Below a delivery robot's cargo space, the front needs a cover that the sliding door passes on its way down. Guests see it whenever the door is shut, and knees bump it.

Datum is the floor centre, with y rearward. The rim below ends at z 277. The cargo liner starts at z 572.5, and its front face, at y -206 with 51 mm corners, should run on without a step. Behind are two steel flanges with their front faces at y -193; each has two 3.9 mm holes at x ±100, at z 308 and z 552, and a driver reaches them only from behind. The door's inner skin moves at y -210.5 and x ±188 with 54 mm corners, and its screw heads stand 1.7 proud of it. The flange along the door's lower edge reaches further in, to y -208.5 and x ±187.5 with 53.5 mm corners. The cover should reach round both corners to y -155. We build 1,000 robots a year, for indoor use.

A visible face with no fixings in front, made 1,000 times a year, suits a moulding. ABS with a 3 mm wall is enough for knees.

The face lies at y -206, level with the liner above, which leaves 2.8 mm to the door's passing screw heads and 2.5 mm to the flange along its lower edge, the closest part. The panel wraps both corners and ends at y -155, so it draws straight off the mould to the front.

Four bosses, 10 long from the wall, reach back to the steel flanges. Their 2.7 mm pilots for 3.5 thread-forming screws are 10 deep and stop 3 mm behind the face, so nothing breaks through. Flanges along the top and bottom edges, 9 deep from the outer face, keep the long edges straight. Four upright ribs, 1.8 at the root, stiffen the flat between them; they end at y -197.5, 4.5 short of the steel flanges.

The part in FreeCAD (millimetres):

```python
"""Lower panel."""

import math

import FreeCAD as App
import Part
from FreeCAD import Vector


def tan(degrees):
    return math.tan(math.radians(degrees))


FRONT = Vector(0, -1, 0)
BACK = Vector(0, 1, 0)
FAR = 260  # clear of the outline
HALF_W = 199
HALF_D = 220
CORNER_R = 65
CORNER_X, CORNER_Y = HALF_W - CORNER_R, HALF_D - CORNER_R
WALL = 3
DRAFT = 0.6
BOSS_DRAFT = 1
RIB, BOSS_D, PILOT = 1.8, 7, 2.7  # bosses for 3.5 thread-forming screws
RIM_Z1 = 277
SET_BACK = 14
PANEL_Z1 = 572  # behind the door
FLANGE_FRONT = -193
PANEL_SCREWS = [(x, z) for z in (308, 552) for x in (-100, 100)]


def plan(inset, z0, z1):
    """The outline from above, a rounded rectangle, drawn from z0 to z1."""
    r = CORNER_R - inset
    x, y = CORNER_X + r, CORNER_Y + r
    block = Part.makeBox(2 * x, 2 * y, z1 - z0, Vector(-x, -y, z0))
    upright = [e for e in block.Edges if e.BoundBox.ZLength > (z1 - z0) / 2]
    return block.makeFillet(r, upright)


def pin(start, way, d, length):
    return Part.makeCylinder(d / 2, length, start, way)


def boss(tip, way, length, d=BOSS_D):
    """A drafted boss, from its tip to the wall."""
    return Part.makeCone(d / 2, d / 2 + length * tan(BOSS_DRAFT), length, tip, way)


def rib(a, b, way, high):
    """A drafted rib whose root runs from a to b."""
    run, tip = b - a, RIB / 2 - high * tan(DRAFT)
    side = run.cross(way).normalize()
    corners = [(0, -RIB / 2), (high, -tip), (high, tip), (0, RIB / 2), (0, -RIB / 2)]
    profile = Part.makePolygon([a + way * u + side * v for u, v in corners])
    return Part.Face(profile).extrude(run)


def wrap(inset, z0, z1, past=0):
    """A solid that covers the front with both corners, drafted top and bottom."""
    rise = (FAR - CORNER_Y) * tan(DRAFT)
    y = past - CORNER_Y
    corners = [(y, z0), (-FAR, z0 + rise), (-FAR, z1 - rise), (y, z1), (y, z0)]
    profile = Part.makePolygon([Vector(-FAR, v, w) for v, w in corners])
    drafted = Part.Face(profile).extrude(Vector(2 * FAR, 0, 0))
    return plan(inset, z0 - 1, z1 + 1).common(drafted)


PANEL_Y = SET_BACK - HALF_D

skin = wrap(SET_BACK, RIM_Z1 + 0.2, PANEL_Z1)

room = wrap(SET_BACK + WALL, RIM_Z1 + 0.2 + WALL, PANEL_Z1 - WALL, past=1)
room = room.cut([rib(Vector(x, PANEL_Y + 2, RIM_Z1), Vector(x, PANEL_Y + 2, PANEL_Z1), BACK, 6.5) for x in (-120, -40, 40, 120)])
room = room.cut([boss(Vector(x, FLANGE_FRONT, z), FRONT, 12) for x, z in PANEL_SCREWS])
room = room.fuse([pin(Vector(x, FLANGE_FRONT, z), FRONT, PILOT, 10) for x, z in PANEL_SCREWS])

panel = skin.cut(room)
for z in (RIM_Z1, PANEL_Z1):
    panel = panel.cut(plan(SET_BACK + 9, z - 6, z + 6))

result = panel.removeSplitter()
Part.show(result)
```
